A motor's wound core slides on to its carrier from the front, and this part stops it coming off again. Use the carrier's front face as datum.

The core's end plate is flush with that face and has a 156.3 mm bore. The carrier fills it to 155.85 mm, with six M4 threads on a 140 mm circle, every 60°. Cooling holes of 8 mm lie on the same circle every 7.5°, except at the screws. They carry the motor's air and should stay open. Slot insulation stands 3 mm forwards from radius 83 mm outwards, with the 400 V winding inside it; stay clear of both.

Torque goes through a key, and retaining compound along the carrier's seat holds the core against the magnets' pull while the rotor is fitted, so the load is only the 8 kg core hanging when the motor points nose-down, 80 N, plus vibration. Surroundings reach about 145 °C, at the winding. Annual need: 100.

The only free land between the air holes and the winding is a narrow band, so the part is a thin ring with ears. Its 160 mm outside laps the core's end plate by about 1.9 mm and stays 3 mm inside the slot insulation. Its 148 mm bore just touches the outer edge of the air holes, so the band covers none of them.

The screws sit further in than the band, so six ears of 5.5 mm radius reach them, blended with 3 mm radii. An ear overlaps the neighbouring air holes by only about 0.3 mm.

Under 80 N, six M4 screws carry 13 N each, so stiffness and handling set the thickness, not strength. Aluminium 5052-H32 sheet of 3.04 mm is enough. The outline is flat, so it is laser cut with its 4.5 mm holes in one go and needs no machining.

The part in OpenSCAD (millimetres):

```openscad
// Core ring.

$fn = 360;

SHELF_D = 160;
AIR_HOLE = 8;
SMALL_SCREWS = 6;
SMALL_CLEAR = 4.5;  // clearance hole for M4
RING_T = 3.04;
RING_EAR_R = 5.5;
RING_BLEND = 3;
LAND_R = 70;
RING_BORE = 2 * LAND_R + AIR_HOLE;
eps = 0.01;

module at_screws() {
    for (i = [0 : SMALL_SCREWS - 1])
        rotate(i * 360 / SMALL_SCREWS)
            translate([LAND_R, 0])
                children();
}

module outline() {
    // blend the ears into the bore
    offset(r = -RING_BLEND)
        offset(delta = RING_BLEND) {
            difference() {
                circle(d = SHELF_D);
                circle(d = RING_BORE);
            }
            at_screws() circle(r = RING_EAR_R);
        }
}

module ring() {
    difference() {
        linear_extrude(height = RING_T) outline();
        at_screws()
            translate([0, 0, -eps])
                cylinder(d = SMALL_CLEAR, h = RING_T + 2 * eps);
    }
}

ring();
```
